- A dark trim plate that frames a camera's eye on the end face of an inspection robot.
- Measured from the camera's axis, up positive:
  - The camera's barrel is 29 mm in diameter and ends 1 mm behind the end face. It comes through a 29.4 mm bore in the recess's floor.
  - The plate lies in a recess 4 mm deep with a flat floor.
  - A lamp lens closes the recess's top at +18.
  - The recess is more than 60 mm wide to each side at +5, narrows to 30 at −25, and ends at −29 in the middle.
- No load but cleaning; damp tunnel air and spray.
- It must not touch the barrel, which has its own seal behind.
- 100 are needed each year.

Nothing here needs a moulded shape, so I cut the plate from 3 mm tinted cast acrylic and bond it to the recess's floor. In the 4 mm recess its front lies 1 mm below the end face, flush with the barrel's tip and out of the way of knocks.

The outline follows the recess: 82 mm wide at the top, 57 at the bottom, with a slightly bowed lower edge and 3 mm corner radii. Its top edge at +17 leaves 1 mm to the lamp's lens.

The eye's hole is 29.4 mm, so the barrel has 0.2 mm all round and the camera can be changed without disturbing the bond. That needs a centred plate, and the recess is too wide to centre it: bond it before the camera goes in, with a 29.3 mm polyethylene plug through the hole and the barrel's bore. The weak place is the bridge above the hole, only 17 − 14.7 = 2.3 mm wide. Bonded over its whole back it carries nothing, but it wants care in handling before that.

The model, in build123d:

```python
"""Upper window. Its back is z = 0, and Y runs up from a point 147 below the camera's axis."""

from build123d import *

UP, DOWN, FORE, AFT, FAR, NEAR = map(Vector, [(0, 0, 1), (0, 0, -1), (-1, 0, 0), (1, 0, 0), (0, 1, 0), (0, -1, 0)])
SIDES = (1, -1)
PANE = 3
UPPER_WINDOW = [(0, 164), (41, 164), (28.5, 132), (0, 129)]
UPPER_EYE = 147
EYE_D = 29


def window_outline(half, eye, plane):
    with BuildSketch(plane) as sketch:
        with BuildLine():
            for s in SIDES:
                Line(*[(s * y, z) for y, z in half[1:3]])
            for middle, (y, z) in ((half[0], half[1]), (half[3], half[2])):
                Line((-y, z), (y, z)) if middle[1] == z else ThreePointArc((-y, z), middle, (y, z))
        make_face()
        fillet(sketch.vertices(), 3)
        with Locations((0, eye)):
            Circle(EYE_D / 2 + 0.2, mode=Mode.SUBTRACT)
    return sketch.sketch


with BuildPart() as window:
    extrude(window_outline(UPPER_WINDOW, UPPER_EYE, Plane.XY), PANE, dir=UP)

result = window.part
```
